Each glazed door of a packaging machine turns between two of these blocks, one below and one above.

- The block is screwed to the side of a steel post by two M6 screws, level with each other and 24 mm apart.
- The pivot pin is the round head of a screw in the end of the door's upright: 13 mm across, 8 mm high. Its axis is 33.5 mm from the post and midway between the two screws.
- The door's upright is 45 mm square and rests on the lower block.
- The heaviest door weighs 27 kg and also pushes sideways on each pivot with 65 N. It swings 90 degrees.
- Above the door there are 23 mm to the roof rail. The post's front face is 25 mm from the pivot axis.
- No greasing, in a dusty hall.
- 720 a year.

Acetal runs dry against steel and aluminium, so the block can be bracket, bearing and thrust face in one. The 13.2 mm bore goes right through and takes the 13 mm pin with 0.2 mm of play. The screw must be ordered with a plain head: a knurled M8 head may measure up to 13.27 mm, so it could jam, and its knurl would file the acetal away. Pressure there is only 65 / (13 x 8) = 0.6 MPa.

The block is 56 mm long, so it ends flush with the door's upright (33.5 + 22.5 mm) and supports nearly its whole foot. It is 44 mm wide and 20 mm high, inside the 23 mm above the door.

The door's 265 N acts 33.5 mm out, which makes 8.9 N m. Prying over the block's lower edge, 10 mm below the screws, that pulls about 445 N on each M6. The screws run the full 56 mm in 6.6 mm holes, which pass the pivot bore with 2.1 mm of wall.

I mill it from bar. Even at 720 a year a mould is a poor choice, as a solid 20 mm lump would sink and form voids.

The part in CadQuery (millimetres):

```python
"""Pivot block."""

import cadquery as cq

CLEAR = {3: 3.4, 4: 4.5, 5: 5.5, 6: 6.6, 8: 9, 10: 11, 12: 13.5, 20: 22}
CAP_HEAD = {3: (5.5, 2.5), 4: (7, 3), 5: (8.5, 4), 6: (10, 5), 8: (13, 6), 10: (16, 8), 12: (18, 10)}  # ISO 4762: head, key
STILE = 45
HINGE_GAP = 11
PIVOT_BLOCK, PIVOT_BOLT = (56, 44, 20), 12
HINGE_X = HINGE_GAP + STILE / 2

length, w, h = PIVOT_BLOCK
pivot = (
    cq.Workplane("XY")
    .box(length, w, h, centered=(False, True, True))
    .faces(">Z")
    .workplane(origin=(HINGE_X, 0, 0))
    .hole(CAP_HEAD[8][0] + 0.2)
    .faces(">X")
    .workplane(origin=(0, 0, 0))
    .pushPoints([(-PIVOT_BOLT, 0), (PIVOT_BOLT, 0)])
    .hole(CLEAR[6])
)

result = pivot
```
